A lift-out spray tank rests by its two shoulders on the side beams of a drone. One of these pads lies between each shoulder and its beam.

- Beam's top: flat, 19 mm wide, free over 137 mm between the frames.
- Tank's shoulder: 4 mm above the beam's top when seated.
- Load: up to 100 N on each pad, from a full 6.7 kg tank in a landing at three times its weight, with constant vibration.
- The tank is lifted out and dropped in at every refill; the pad must stay on the beam.
- Spray liquid, rain and sun reach it.
- 4,000 a year.

The seat height fixes the thickness at 4 mm, so a strip of standard sheet will do. EPDM stands water and weather and damps the vibration between a plastic tank and a metal beam. The spray liquids are to be tried on it.

The pad is 124 × 14 mm. That leaves 2.5 mm of beam on each side, so no edge hangs over to be caught by the tank, and some free length at both ends. The pressure is 100 / (124 × 14) = 0.06 MPa, which hardly squeezes it, so the tank keeps its height.

A steel-rule die cuts it in one stroke. The corners have a 2 mm radius, which gives a peeling edge no sharp point to start from. The flat underside is glued to the beam.

The model, in build123d:

```python
"""Tank pad."""

import math
from build123d import *

RIM_Z = 374
DECK_T = 2
DECK_Z = RIM_Z - DECK_T
TANK_Z = 376


def tan(degrees):
    return math.tan(math.radians(degrees))


def block(at, length, width, z0, z1, radius=0, draft=0, turn=0, on=Plane.XY, mode=Mode.ADD):
    """A pad or pocket of that size at z0, which narrows toward z1 by its draft."""
    ends = []
    for z, less in ((z0, 0), (z1, abs(z1 - z0) * tan(draft))):
        with BuildSketch(on.offset(z)) as end, Locations(at):
            if radius:
                RectangleRounded(length - 2 * less, width - 2 * less, max(radius - less, 0.2), rotation=turn)
            else:
                Rectangle(length - 2 * less, width - 2 * less, rotation=turn)
        ends.append(end.sketch)
    if draft:
        return loft(ends, ruled=True, mode=mode)
    return extrude(ends[0], abs(z1 - z0), dir=on.z_dir * math.copysign(1, z1 - z0), mode=mode)


TANK_PAD = (124, 14)

with BuildPart() as pad:
    block((0, 0), *TANK_PAD, 0, TANK_Z - DECK_Z, 2)

result = pad.part
```
